This member crosses the front of a battery cabinet, holds two 18 kg trays and ties the chassis walls. Measure h inward from the cover's inner face, y rearward from the front plate's face, z from mid-height.

- Chassis walls: inner faces at z ±212.6; permanent joint.
- Tray lids slide past at h 13.3.
- Each tray has two ears that stop against the member at y 2.2. M4 screws come through them at h 7.3, z ±52.6 and ±160.6, and pull 265 N each in a 3 g shock.
- Each lid has a sprung catch near z ±106.6: a tip 16 wide and 20 long, then shoulders 40 wide, standing up to 5.2 off the lid. Drawn forward, the shoulders must stop at the member's front while the tip passes.
- A 1.2 mm shelf at z 0 hangs about 90 N on it when the cabinet lies flat. The shelf's flange is spot-welded inside the member, at y 7 to 29.4 and z -0.6 to 23.4.
- Cover guides start at y 36.2.

4,000 a year.

The trays hang on this piece in a shock, so it gets the heaviest sheet, 1.5 mm galvanised steel, punched and folded into a channel 32 mm deep and 11.8 high. That leaves 1.5 mm over the passing lids.

The front flange takes the ears and screws. Plain 1.5 mm sheet would give two threads, so the holes are drawn into collars 2.8 mm deep: four threads of M4, with no loose nuts.

Both flanges are notched 6.5 mm deep for the catches. The rear notch is 46 wide and lets the whole catch through. The front one is 22 wide and passes only the tip, so the 40 mm shoulders land on about 9 mm of flange each side.

A slot in the rear flange, 1.5 wide and 2.5 deep, locates the shelf's edge. It is open below when the cabinet lies flat, so the 90 N hangs on the spot welds between the shelf's flange and the web. The ends fold into tabs that are welded to the walls. They are 3 mm shorter than the flanges, so the weld stays out of the trays' way.

The model, in FreeCAD:

```python
"""Front rail. x is h less 41.5, so the cover's inner face lies at x -41.5; y and z are the brief's."""

import FreeCAD as App
import Part
from FreeCAD import Vector
from math import sqrt

SIDES = (-1, 1)
X, Y, Z = Vector(1, 0, 0), Vector(0, 1, 0), Vector(0, 0, 1)
WIDTH = 85
HEIGHT = 430
THICK, THIN, RAIL_T = 1.2, 1.0, 1.5  # sheet gauges
FLOOR_X, ROOF_X = WIDTH / 2 - THICK, THIN - WIDTH / 2  # inner faces of pan and cover
COVER_PLAY = 0.2  # on each wall of the pan
WALL_Z = HEIGHT / 2 - THIN - COVER_PLAY - THICK  # inner face of the pan's walls
BAY_Z = [s * (WALL_Z + THICK / 2) / 2 for s in SIDES]
RAIL_Y, RAIL_DEPTH, RAIL_X, COLLAR_H = THICK + THIN, 32, -34.2, 1.3  # the rail's face, and its tapped collars
KEY, KEY_SLOT = 2.5, 1.5  # depth and width of the slot for the shelf's edge
BLOCK_W = 65
PLAY, GUIDE_PLAY = 0.5, 1.5  # blocks 1 wider and higher still fit
LID_X, BED_X = -BLOCK_W / 2 - PLAY, BLOCK_W / 2 + PLAY  # inner faces of lid and tray
BEAD_H = 1.5
EAR_Z = 54
TRAY_X = FLOOR_X - BEAD_H - THIN - BED_X
FRONT_SCREW_Z = [z + s * EAR_Z for z in BAY_Z for s in SIDES]
CATCH = (100, 40)
CATCH_TIP = (20, 16)
CATCH_NOTCH = 6.5
GUIDE_X = TRAY_X + LID_X - THIN - GUIDE_PLAY


def across(size, middle=0):
    return middle - size / 2, middle + size / 2


def slab(xs, ys, zs):
    """A box between limits."""
    return Part.makeBox(xs[1] - xs[0], ys[1] - ys[0], zs[1] - zs[0], Vector(xs[0], ys[0], zs[0]))


def flange(heel, back, up, width, height, t):
    """A bend of inner radius t, and its flange. heel: the middle of the outer corner; back: toward the parent face."""
    start = 2 * t  # from the heel to where the flat begins
    along = back.cross(up) * width
    corner = heel - along * 0.5

    def at(a, b):
        return corner + back * a + up * b

    def arc(a, r, b):
        mid = start - r / sqrt(2)
        return Part.Arc(a, at(mid, mid), b).toShape()

    section = Part.Wire([
        Part.makePolygon([at(0, start), at(0, height), at(t, height), at(t, start)]).Edges[0],
        Part.makeLine(at(0, height), at(t, height)),
        Part.makeLine(at(t, height), at(t, start)),
        arc(at(t, start), t, at(start, t)),
        Part.makeLine(at(start, t), at(start, 0)),
        arc(at(start, 0), 2 * t, at(0, start)),
    ])
    return Part.Face(section).extrude(along)


bend, high, middle = 2 * RAIL_T, GUIDE_X - ROOF_X, RAIL_Y + RAIL_DEPTH / 2
web = slab((ROOF_X, ROOF_X + RAIL_T), across(RAIL_DEPTH - 2 * bend, middle), across(2 * (WALL_Z - bend)))
added, removed = [], []
for s, y, passes in zip(SIDES, across(RAIL_DEPTH, middle), (CATCH_TIP[1], CATCH[1])):
    added.append(flange(Vector(ROOF_X, y, 0), Y * -s, X, 2 * (WALL_Z - bend - RAIL_T), high, RAIL_T))
    added.append(flange(Vector(ROOF_X, middle, s * WALL_Z), Z * -s, X, RAIL_DEPTH - 3 * bend, high - bend, RAIL_T))  # its weld stays out of the bay
    for z in BAY_Z:  # a catch passes the rear flange, and only its tip the front one
        removed.append(slab((GUIDE_X - CATCH_NOTCH, GUIDE_X), across(bend, y), across(passes + 6, z)))
for z in FRONT_SCREW_Z:
    at = Vector(RAIL_X, RAIL_Y, z)
    added.append(Part.makeCylinder((4 + RAIL_T) / 2, RAIL_T + COLLAR_H, at, Y))
    removed.append(Part.makeCylinder(4 / 2, RAIL_T + COLLAR_H, at, Y))
removed.append(slab((GUIDE_X - KEY, GUIDE_X), across(bend, RAIL_Y + RAIL_DEPTH), across(KEY_SLOT)))

result = web.multiFuse(added).cut(removed).removeSplitter()
Part.show(result)
```
